- Sits in a lamp arm's pivot, between a tubular bar and the plate beside it. It must let the bar turn, and also hold it by friction.
- Datum: the bar's side face. The plate's face is 0.8 mm away.
- The bar is a steel tube, 10 mm square with 0.8 mm walls and a 6.0 mm hole in each. It ends 4.5 mm past the pivot.
- A plain steel shank of 4 mm passes through.
- One on each side of the bar; the pivot's screw squeezes the pair with 147 N.
- Wanted: about 0.2 N m of friction a pivot.
- Radial load: up to 260 N a pivot, shared by two.
- It must stay with the bar during assembly. Ten years, ten moves a day, dry rooms.
- 1,600,000 a year.

Rubbing face and bearing go into one moulding, which saves a separate bush on each side of the bar. The flange is 9 mm across, flush with the bar's end, and 0.8 mm thick to fill the gap. Taking 0.2 for the coefficient of friction, two faces give 2 × 147 × 0.2 × 3.3 mm = 194 N mm, the 0.2 N m wanted.

The neck is 6.1 mm, a press fit in the 6.0 mm hole, so the washer stays put. The press closes its 4.35 mm bore to about 4.2 mm, still free on the shank. A small taper leads it in.

The neck is 2.8 mm long, well past the wall. With the flange this gives 3.6 mm of bearing: 130 N / (3.6 × 4) = 9 MPa on the shank. The tube's thin edge is harsher, 130 / (0.8 × 6) = 27 MPa. That calls for PA6-GF30, and is about its limit for a load that stays on for years.

The part in CadQuery (millimetres):

```python
"""Friction washer."""

import cadquery as cq

WASHER_D, WASHER, WASHER_BORE = 9, 0.8, 4.35  # nylon friction washers on both sides of each bar's end
BUSH_D = 6.1
BUSH_L = 2.8

r, bush = WASHER_BORE / 2, BUSH_D / 2

result = (
    cq.Workplane("XZ")
    .polyline([
        (r, -BUSH_L),
        (bush - 0.15, -BUSH_L),
        (bush, 0.6 - BUSH_L),
        (bush, 0),
        (WASHER_D / 2, 0),
        (WASHER_D / 2, WASHER),
        (r, WASHER),
    ])
    .close()
    .revolve(360, (0, 0, 0), (0, 1, 0))
)
```
